In a cell separator, two block magnets slide to either side of a 20 mm column. Each needs a piece on its face that leads the field toward the column and protects the brittle magnet.

- Magnet face: 80 mm high and 40 mm long in the sliding direction, with two 4.5 mm holes 30 mm above and below the middle.
- Two M4 countersunk screws (90°, heads 9 mm across) pass through piece and magnet; nothing may stand proud.
- The magnets' faces are 42 mm apart. A fixed plastic wall up to 30.1 mm wide stands midway between them, and needs at least 1.5 mm of clearance on each side.
- Field about 0.7 T.
- Damp laboratory air.
- 300 a year, two in each instrument.

The piece must conduct flux, so it is soft steel. S235 saturates near 2 T, far above the 0.7 T here, and mills easily from flat bar. Nickel plating keeps off rust.

Between magnet and plastic wall there are (42 - 30.1)/2 = 5.95 mm. A thickness of 4 mm leaves 1.95 mm to run in. It also takes the countersinks: they are 2.25 mm deep down to the 4.5 mm hole, so 1.75 mm of straight hole remains under each head.

The shoe covers the whole magnet, 40 x 80 mm. Its two long edges are bevelled by 2.5 mm on the column's side, which narrows the face to 35 mm. That can raise the field at the face by 40/35, or 14 %, at most; leakage will take part of it.

The model, in build123d:

```python
"""Pole shoe, drawn lying flat: x is the sliding direction, y the height, and z runs from the magnet's face toward the column."""

import math
from build123d import *

def tan(a):
    return math.tan(math.radians(a))


MAGNET = (40, 20, 80)
MAGNET_PITCH = 60
SHOE_T = 4
SHOE_BEVEL = 2.5
UP, DOWN = (Align.CENTER, Align.CENTER, Align.MIN), (Align.CENTER, Align.CENTER, Align.MAX)
CUT = Mode.SUBTRACT


def holes(places, d, depth, tip=False):
    """Holes from each place along its -z; a blind one may end in the drill's point."""
    with Locations(*places):
        Cylinder(d / 2, depth, align=DOWN, mode=CUT)
    if tip:
        with Locations(*places), Locations((0, 0, -depth)):
            Cone(0, d / 2, d / 2 / tan(59), align=DOWN, mode=CUT)


def countersunk(places, depth):
    """For ISO 10642 M4."""
    holes(places, 4.5, depth)
    with Locations(*places):
        Cone(0, 4.5, 4.5, align=DOWN, mode=CUT)


MAGNET_HOLES = (-MAGNET_PITCH / 2, MAGNET_PITCH / 2)

with BuildPart() as shoe:
    Box(MAGNET[0], MAGNET[2], SHOE_T, align=UP)
    chamfer(shoe.faces().sort_by(Axis.Z)[-1].edges().filter_by(Axis.Y), SHOE_BEVEL)
    countersunk([(0, y, SHOE_T) for y in MAGNET_HOLES], SHOE_T)

result = shoe.part
```
